- Feeds hydrazine from a cold valve into an 800 °C chamber, and carries the engine's 240 N thrust.
- Datum: the chamber's top rim, 54 mm bore and 58 mm outside.
- In the chamber: a spray plate, 27.7 × 1.21 mm, with eight orifices on a 20 mm circle.
- Mount: a rim 42 mm above the datum, 70 mm bore and 100 mm outside, with four M5 threads on an 88 mm circle at 45 degrees.
- Valve: stands above the mount with an M18 × 1 internal thread. Its flat soft poppet closes 10 mm above its foot. Its rubber seal must stay cool.
- Pressure sensor: M5 stud, 44 mm off axis at 0 degrees. Its 2 mm tube runs down to the chamber 24 mm off axis.
- 24 bar and 0.106 kg/s. Little fuel may stay below the seat.
- Sixteen a year.

One end is red-hot and the other carries rubber, so the shape is two discs joined by a thin neck. It is turned in one piece from Inconel 625, which withstands hot ammonia.

The neck is 10 mm wide with a 3 mm bore, and 36 mm long. Its 71.5 mm² pass about 16.3 × 71.5e-6 × 705 / 0.036 = 23 W into the flange. Thrust loads it with only 240 / 71.5 = 3.4 MPa.

Bore and plenum hold about 0.7 ml, so little fuel runs on after the valve shuts. The seat is a raised land 3.5 mm across. It is flat, so the poppet needs no centring, and pressure holds it with only 23 N.

A 4 mm spigot centres the head in the chamber for welding. The sensor stands on the cold 6 mm flange; its tube passes the flange through a 6 mm hole without touching and is welded into the head.

CAD program (FreeCAD, mm):

```python
"""Injector. Hot head, neck and cold flange in one; the engine hangs by the flange, and the valve stands on it."""

import FreeCAD as App
import Part
from FreeCAD import Vector
from math import cos, radians, sin

CLEAR = {3: 3.4, 4: 4.5, 5: 5.5, 6: 6.6}
LEAD_IN = 0.5
CHAMBER_D = 58
BED_D = 54
SPRAY_D = 28
SPRAY_T = 1.21
PLENUM_D = 22
PLENUM_H = 0.8
HEAD_T, INJECTOR_SPIGOT, NECK_D, NECK_TOP = 6, 4, 10, 42  # the neck parts the hot head from the cold flange
FLANGE_D, FLANGE_T, FLANGE_PCD = 100, 6, 88
COLLAR_TOP = NECK_TOP + FLANGE_T
VALVE_THREAD_D, SEAT_Z, SEAT_D, SEAT_LAND_D, SEAT_LAND_H = 18, 58, 3, 3.5, 0.6  # M18 x 1
TAP_AT = 24
TAP_SOCKET_D, TAP_HOLE_D = 2.1, 6  # the tube is welded into head and sensor, and passes the flange without touching
TAP_SENSOR_AT = FLANGE_PCD / 2


def ring(pcd, count, start=0):
    return [(pcd / 2 * cos(a), pcd / 2 * sin(a)) for a in (radians(start + 360 * k / count) for k in range(count))]


FLANGE_SCREWS = ring(FLANGE_PCD, 4, 45)
INJECTOR_OUTSIDE = [
    (BED_D / 2 - 0.55, -INJECTOR_SPIGOT), (BED_D / 2 - 0.05, LEAD_IN - INJECTOR_SPIGOT), (BED_D / 2 - 0.05, 0), (CHAMBER_D / 2, 0),
    (CHAMBER_D / 2, HEAD_T), (NECK_D / 2, HEAD_T), (NECK_D / 2, NECK_TOP), (FLANGE_D / 2, NECK_TOP), (FLANGE_D / 2, COLLAR_TOP),
    (VALVE_THREAD_D / 2 - 0.8, COLLAR_TOP), (VALVE_THREAD_D / 2 - 0.8, COLLAR_TOP + 2), (VALVE_THREAD_D / 2, COLLAR_TOP + 2),
    (VALVE_THREAD_D / 2, SEAT_Z - SEAT_LAND_H - 0.8), (VALVE_THREAD_D / 2 - 0.8, SEAT_Z - SEAT_LAND_H),
    (SEAT_LAND_D / 2 + SEAT_LAND_H, SEAT_Z - SEAT_LAND_H), (SEAT_LAND_D / 2, SEAT_Z),
]
PLENUM_TOP = SPRAY_T + PLENUM_H - INJECTOR_SPIGOT
INJECTOR_INSIDE = [
    (SPRAY_D / 2, -INJECTOR_SPIGOT), (SPRAY_D / 2, SPRAY_T - INJECTOR_SPIGOT), (PLENUM_D / 2, SPRAY_T - INJECTOR_SPIGOT),
    (PLENUM_D / 2, PLENUM_TOP), (SEAT_D / 2, PLENUM_TOP), (SEAT_D / 2, SEAT_Z),
]


def half_section(outside, inside):
    """The face that a turned piece is revolved from."""
    points = [Vector(r, 0, z) for r, z in outside + inside[::-1]]
    return Part.Face(Part.makePolygon(points + points[:1]))


def drilled(d, depth, x, y, top):
    """The cylinder that a hole takes away, from its top down."""
    return Part.makeCylinder(d / 2, depth, Vector(x, y, top - depth))


head = half_section(INJECTOR_OUTSIDE, INJECTOR_INSIDE).revolve(Vector(0, 0, 0), Vector(0, 0, 1), 360)
holes = [drilled(CLEAR[5], FLANGE_T, x, y, COLLAR_TOP) for x, y in FLANGE_SCREWS]
holes.append(drilled(TAP_HOLE_D, FLANGE_T, TAP_AT, 0, COLLAR_TOP))
holes.append(drilled(TAP_SOCKET_D, HEAD_T + INJECTOR_SPIGOT, TAP_AT, 0, HEAD_T))
holes.append(drilled(5, FLANGE_T, TAP_SENSOR_AT, 0, COLLAR_TOP))  # M5

result = head.cut(holes)
Part.show(result)
```
